A satellite antenna has to stand upright on a drone's round arm. Design the piece between them. Heights are in mm above the arm's axis.

- Arm: tube, 25 outside, level, with a 6.5 hole in its top for the antenna's cable.
- Jack: 1/4-36 UNS thread, 10 long. Below the thread is a flange, 9 across and 2 thick, then a tail, 3 across and 4 long, with the cable.
- Antenna: base 20 across, 53 tall, 16 g. It screws on to the top 6 of the jack's thread and must sit down firmly.
- The antenna is replaced by hand; the jack must not turn or pull out then.
- The arm's wall should get no further holes.
- Rain and vibration; two per aircraft.

The piece is round like the antenna's base, so it is turned from 6061 bar, 21 mm across, which supports the 20 mm base all over. A cut of 12.6 mm radius across its underside then fits it to the tube, with 0.1 mm for adhesive. Bonding needs no further hole in the arm.

The jack sets the height. Of its 10 mm thread the antenna takes 6, so 4 mm remain for the saddle. The top face lies 19 mm above the arm's axis, and the jack's flange seats at 15 mm. The flange then ends at 13 mm, just clear of the tube's top at 12.5, while the tail and its cable go down through the 6.5 mm hole.

The jack is screwed in from below, in a 9.5 mm counterbore, before the saddle is bonded on. Its flange is then shut in, so the jack can't pull out. Unscrewing an antenna tightens it; when one is screwed on, only its own tightness would hold a dry jack. That isn't enough: the jack could come loose, turn with the antenna and twist its cable. So the lowest 4 mm of its thread are set in the saddle with high-strength threadlocker, which cures before the saddle is bonded on; the top 6 mm stay clean for the antenna.

The part in build123d (millimetres):

```python
"""Antenna saddle."""

from build123d import *

TUBE_D = 25
GLUE_GAP = 0.1
SADDLE = (21, 19)
SADDLE_L = 11.5
SMA = (6.35, 0.706)
JACK_FLANGE = (9, 2)
JACK_SEAT = 15
UP, DOWN = (Align.CENTER, Align.CENTER, Align.MIN), (Align.CENTER, Align.CENTER, Align.MAX)

# From the tube's axis; the SMA jack is screwed in from the seat, the lowest 4 mm of its thread in high-strength threadlocker,
# which cures before the saddle is bonded on; the antenna screws on to the jack's clean top 6 mm
with BuildPart() as part:
    with Locations((0, 0, SADDLE[1])):
        Cylinder(SADDLE[0] / 2, SADDLE_L, align=DOWN)
    Cylinder(TUBE_D / 2 + GLUE_GAP, 2 * SADDLE[0], rotation=(0, 90, 0), mode=Mode.SUBTRACT)
    Hole(SMA[0] / 2)
    Cylinder(JACK_FLANGE[0] / 2 + 0.25, JACK_SEAT, align=UP, mode=Mode.SUBTRACT)

result = part.part
```
